Design the outer wall of a balancing robot's body. It closes all four sides and carries a lid with up to 5 kg on it. Heights are from its lower edge.
- It surrounds a base plate of 344.6 x 184.6 mm with 24.3 mm corners.
- A rim that bears the lid on its catches, and six tabs that take the base plate's M4 screws, are separate parts and are welded inside it.
- Axles of 17 mm leave both end walls in the middle, 29 mm up. The wall must lift off upward with the wheels in place.
- The wheels are 200 mm across. Their hubs turn 178.6 mm from the robot's middle and their tyres 183 mm.
- A user's computer stands on a plate 122 mm up and needs 50 mm above it. The top may be 225 mm up at most.
- The right end wall holds a 22 mm push button with a 25 mm bezel and a 12 mm socket with flats 11 apart, 45 mm to either side of the middle and 158 mm up. Between them, 164 mm up, is a slide switch with M2 threads 17 mm apart and a 3.5 mm knob that travels 3 mm.
- Indoor use, frequent handling, 300 a year.

The wall must be thin at the ends, where the hubs turn close by, yet stiff enough to carry a load on top. I make it from 2 mm aluminium 5052, laser cut as one flat strip, rolled at four corners of 27 mm radius and welded once. It is 350 x 190 mm outside, which leaves 3.6 mm to the hubs and 8 mm to the tyres. At 190 mm high it gives the computer its room.

To lift off over the axles, each end wall has a 24 mm slot that is open at the bottom. The seam lies above the left slot, so only 149 mm has to be welded.

The panel holes are cut in the flat with 0.4 to 0.5 mm of play. The button's bezel ends 145 mm up, above the tyre's top at 129 mm. The switch gets an 8 x 5 mm opening and two countersunk M2 holes, with a spare pair of holes 28 mm apart. Powder coating covers the weld and stands up to handling.

CAD program (build123d, mm):

```python
"""Shell. One strip, rolled at four corners and welded above the left axle's slot.

Its lower edge is z = 0. TOP, FITTING_Z and SWITCH_Z are heights above the floor, which lies SHELL_Z below that edge.
"""

from build123d import *

TYRE_R = 100
TOP = 261
SHELL_L, SHELL_W, SHELL_H, SHELL_R, SHELL_T = 350, 190, 190, 27, 2
SHELL_Z = TOP - SHELL_H
AXLE_SLOT = 24  # open downward, so that the shell lifts off over the axles
FITTING_Y, FITTING_Z = 45, 229
BUTTON_D = 22
SOCKET_D = 12
SOCKET_FLATS = 11
SWITCH_Z = 235
SWITCH_SLOT = (8, 5)
SWITCH_PITCH = 17
SWITCH_SPARE_PITCH = 28
CLEAR = {2: 2.4, 2.5: 2.9, 3: 3.4, 4: 4.5, 6: 6.6}
SINK_D = {2: 4.48, 3: 6.72}  # ISO 10642


def shell_outline(inset):
    """The shell's outside, set in all round."""
    with BuildSketch() as outline:
        RectangleRounded(SHELL_L - 2 * inset, SHELL_W - 2 * inset, SHELL_R - inset)
    return outline.sketch


SWITCH_SCREWS = [(i * SWITCH_PITCH / 2, SWITCH_Z - SHELL_Z) for i in (-1, 1)]


def end_wall_openings():
    """Holes for button, slide switch and charging socket: y across, and the height above the shell's lower edge."""
    with BuildSketch() as openings:
        with Locations((FITTING_Y, FITTING_Z - SHELL_Z)):
            Circle(SOCKET_D / 2 + 0.2)
            Rectangle(2 * SOCKET_D, SOCKET_FLATS + 0.4, mode=Mode.INTERSECT)
        with Locations((-FITTING_Y, FITTING_Z - SHELL_Z)):
            Circle(BUTTON_D / 2 + 0.25)
        with Locations((0, SWITCH_Z - SHELL_Z)):
            RectangleRounded(*SWITCH_SLOT, 0.5)
            with GridLocations(SWITCH_SPARE_PITCH, 0, 2, 1):
                Circle(CLEAR[2.5] / 2)
    return openings.sketch


with BuildPart() as shell:
    with BuildSketch():
        add(shell_outline(0))
        add(shell_outline(SHELL_T), mode=Mode.SUBTRACT)
    extrude(amount=SHELL_H)
    with BuildSketch(Plane.YZ):
        SlotCenterToCenter(2 * (TYRE_R - SHELL_Z), AXLE_SLOT, rotation=90)
    extrude(amount=SHELL_L, both=True, mode=Mode.SUBTRACT)
    with BuildSketch(Plane.YZ):
        add(end_wall_openings())
    extrude(amount=SHELL_L, mode=Mode.SUBTRACT)
    with Locations(Plane.YZ.offset(SHELL_L / 2)):
        with Locations(*SWITCH_SCREWS):
            CounterSinkHole(CLEAR[2] / 2, SINK_D[2] / 2, 2 * SHELL_T, 90)

result = shell.part
```
